A dust hood in a sanding machine is a flat funnel of 1.2 mm sheet that ends in a slot beside the abrasive. Suction tries to pull its two broad faces together. This part keeps them apart at mid-width.

- Datum: the front face's inner side at the mouth (y = 0, z = 0, with z up).
- Front face, inside: from y = 0 at the mouth to y = 30 mm at z = 881 mm, the top.
- Rear face, inside: from y = 20.8 mm at the mouth to y = 82.8 mm at z = 813 mm.
- The hood is 650 mm wide at the mouth and narrows evenly to 270 mm at the top.
- Two outlets at the top, one on each side of the middle, share the air.
- Suction: up to 2 kPa.
- Dusty air must pass with little hindrance.
- 150 a year.

A thin upright web on the middle line props the faces and shows the air only its edge. I laser-cut it from the hood's own gauge, 1.21 mm DC01, and weld it to both faces.

- **Need.** A face 650 mm wide in 1.2 mm sheet would, by simple bending, sag more than the 21 mm mouth is deep. Sag goes with the fourth power of the span, so halving the span cuts it to a sixteenth or less.
- **Edges.** Both long edges follow the faces, so the web widens from 20.8 mm below to 46 mm above.
- **Height.** It begins 1 mm above the mouth and ends 600 mm up. There the hood has narrowed to 391 mm and needs less help. The 281 mm left open above lets both halves draw on both outlets.
- **Thickness.** The suction presses it with about 260 × 599 × 0.002 = 310 N, spread over its whole length, so thin sheet is ample.

The part in OpenSCAD (millimetres):

```openscad
// Second hood web, drawn where it stands in the machine: x = 0 is the hood's middle line,
// and the brief's datum lies at y = 527 + THIN = 528.21, z = HOOD_MOUTH_Z = 1085.

$fn = 96;

THIN = 1.21;
STOUT = 1.9;
ROOF_Z = 1970;
FRAME_TOP = ROOF_Z - STOUT;
HOOD_MOUTH_Z = 1085;
HOOD_KNEE_Z = 1898;
HOOD_TOP = FRAME_TOP - STOUT;
HOOD_WEB_TOP = 1685;

// [y, z] from the roof down
hood_front = [[557, HOOD_TOP], [527, HOOD_MOUTH_Z]];
hood_rear = [[611, HOOD_KNEE_Z], [549, HOOD_MOUTH_Z]];

// The point at height z on the line through two [y, z] points.
function at_height(line, z) =
    [line[1][0] + (line[0][0] - line[1][0]) * (z - line[1][1]) / (line[0][1] - line[1][1]), z];

front = [for (z = [HOOD_MOUTH_Z + 1, HOOD_WEB_TOP]) at_height(hood_front, z)];
rear = [for (z = [HOOD_MOUTH_Z + 1, HOOD_WEB_TOP]) at_height(hood_rear, z)];

rotate([90, 0, 90])
    linear_extrude(height = THIN, center = true)
        polygon([
            front[0] + [THIN, 0],
            front[1] + [THIN, 0],
            rear[1],
            rear[0]
        ]);
```
